This part is the roof of a racing quadcopter's body and carries a recording camera in its mount. Take the frame centre at roof underside as datum, x forward. Four 5 mm standoffs with M3 threads end there, at x = 39, y = ±16 and x = −32.5, y = ±12. The mount shares the front two screws and takes two more M3 screws from below at x = 8.3, y = ±6.5.

Camera and mount press down with about 7 N in a full-throttle climb. A flight camera pivots at x = 31.5, 10 mm below the datum; its lens barrel, 10 mm across over the last 4.5 mm, reaches 14.5 mm from the pivot and tilts up to 60°. At the tail, an antenna collar 12 mm across rises with its front edge at x = −40. The yearly need is 200, for dry outdoor use.

The load is light and every fixing is a through hole, so one routed sheet is enough: phenolic laminate, 2 mm thick. It doesn't screen the antenna at its tail.

With all 7 N at the middle holes, the weakest section crosses the window at x = 14: 7 × 40.8 × 25 / 71.5 = 100 N mm on 19 mm of width, about 8 MPa.

The outline wraps the front screws at 5 mm radius and the rear ones at 4.5 mm, with long hollow sides between. A notch in the nose reaches back to x = 31.3. At 60° the back of the lens barrel comes to x = 32.2, so it clears by 0.9 mm; a straight nose between the screws would block it. The tail is hollowed to x = −34.5 and clears the antenna collar by more than 5 mm. A 10 × 16 mm window and a 26 × 3 mm cross slot lie ahead of the middle screws. All six screw holes are 3.2 mm.

The model, in build123d:

```python
"""Top plate."""

import math
from build123d import *

M3_CLEAR = 3.2
TOP_T = 2
FRONT_POST = (39, 16)
REAR_POST = (-32.5, 12)
FRONT_LOBE = 5
REAR_LOBE = 4.5
TOP_WINDOW = (17, 10, 16, 3)  # from the centre, length, width, corner
TOP_SLOT = (26.5, 3, 26)  # from the centre, width, length
REAR_SCREW = (8.3, 6.5)


def pair(point):
    return [(point[0], -point[1]), (point[0], point[1])]


def both_sides(discs):
    """The left half of an outline, from nose to tail, and its mirror image."""
    return discs + [(x, -y, r) for x, y, r in reversed(discs) if y]


def belt(discs):
    """A face whose outline runs anticlockwise round discs (x, y, radius) and straight between them; a negative radius is a hollow."""
    runs = []
    for (x0, y0, r0), (x1, y1, r1) in zip(discs, discs[1:] + discs[:1]):
        way = math.atan2(y1 - y0, x1 - x0) + math.asin((r0 - r1) / math.hypot(x1 - x0, y1 - y0))
        out = Vector(math.sin(way), -math.cos(way))
        runs.append((Vector(x0, y0) + out * r0, Vector(x1, y1) + out * r1))
    with BuildSketch(mode=Mode.PRIVATE) as outline:
        with BuildLine():
            for (start, end), (following, _) in zip(runs, runs[1:] + runs[:1]):
                Line(start, end)
                TangentArc(end, following, tangent=end - start)
        make_face()
    return outline.sketch


STANDOFFS = pair(FRONT_POST) + pair(REAR_POST)

with BuildPart() as plate:
    with BuildSketch():
        add(belt(both_sides([
            (38.3, 3.7, -7), (*FRONT_POST, FRONT_LOBE), (-12, 165.2, -150), (*REAR_POST, REAR_LOBE), (-49.5, 0, -15),
        ])))
        with Locations((TOP_WINDOW[0], 0)):
            RectangleRounded(*TOP_WINDOW[1:], mode=Mode.SUBTRACT)
        with Locations((TOP_SLOT[0], 0)):
            SlotOverall(TOP_SLOT[2], TOP_SLOT[1], rotation=90, mode=Mode.SUBTRACT)
    extrude(amount=TOP_T)
    with Locations(*STANDOFFS, *pair(REAR_SCREW)):
        Hole(M3_CLEAR / 2)

result = plate.part
```
